Keep mud from the right track off the engine and the operator. Measure from the track sprocket's axis: y forward, z up, x out from the machine's centre line.

The track runs from x = 150 to 330. Its treads turn at 135 mm radius round the axis, then run forward level at z = 135. A frame tube's underside lies at z = 165 from x = 244 to 284, and a deck above covers everything outboard of x = 248, back to y = -130. The belt guard reaches x = 142.

The only support is a 40 mm square tube, its underside at z = 165, from y = 64 to 104 and x = 80 to 215. Caked mud may hang 15 N on the rear edge. Expect wet grit all day. We need 100 a year.

There are only 30 mm between treads and frame tube, so this has to be flat sheet, not a deep mudguard. I use 2 mm DC01, laser-cut and bent once, then painted. Its top lies at z = 165 against the support tube, which leaves 28 mm over the treads.

It is 132 mm wide, from x = 152 to 284. That clears the belt guard by 10 mm and laps under the deck, which covers the track's outer part back to y = -130. Behind the sprocket the sheet bends down 17 degrees to follow the track and ends 170 mm behind the axis.

The front 31 mm lap the support tube for welding, over 63 mm of width. Counting only that width, 15 N on a 234 mm lever gives 3.5 N m / 42 mm3 = 84 MPa, which soft sheet steel carries. One bend and no holes need no tooling.

CAD program (CadQuery, mm):

```python
"""Right fender.

The origin lies at the brief's x = 218, y = 65, z = 165; the axes point the same ways.
"""

import math
import cadquery as cq

FENDER_HALF = 66
FENDER_LINE = [(30, 0), (-112, 0), (-235, -38)]

t = 2
inside = t

# The section of bent sheet: one face follows the line, and the metal lies to its left.
start, bend, end = FENDER_LINE
angle = math.atan2(bend[1] - end[1], bend[0] - end[0])
inner_bend = (bend[0] + t * math.tan(angle / 2), bend[1] - t)
far = [
    (end[0] + t * math.sin(angle), end[1] - t * math.cos(angle)),
    inner_bend,
    (start[0], start[1] - t),
]

result = (
    cq.Workplane("YZ")
    .polyline(FENDER_LINE + far)
    .close()
    .extrude(FENDER_HALF, both=True)
    .edges(cq.selectors.NearestToPointSelector((0, *bend)))
    .fillet(inside + t)
    .edges(cq.selectors.NearestToPointSelector((0, *inner_bend)))
    .fillet(inside)
)
```
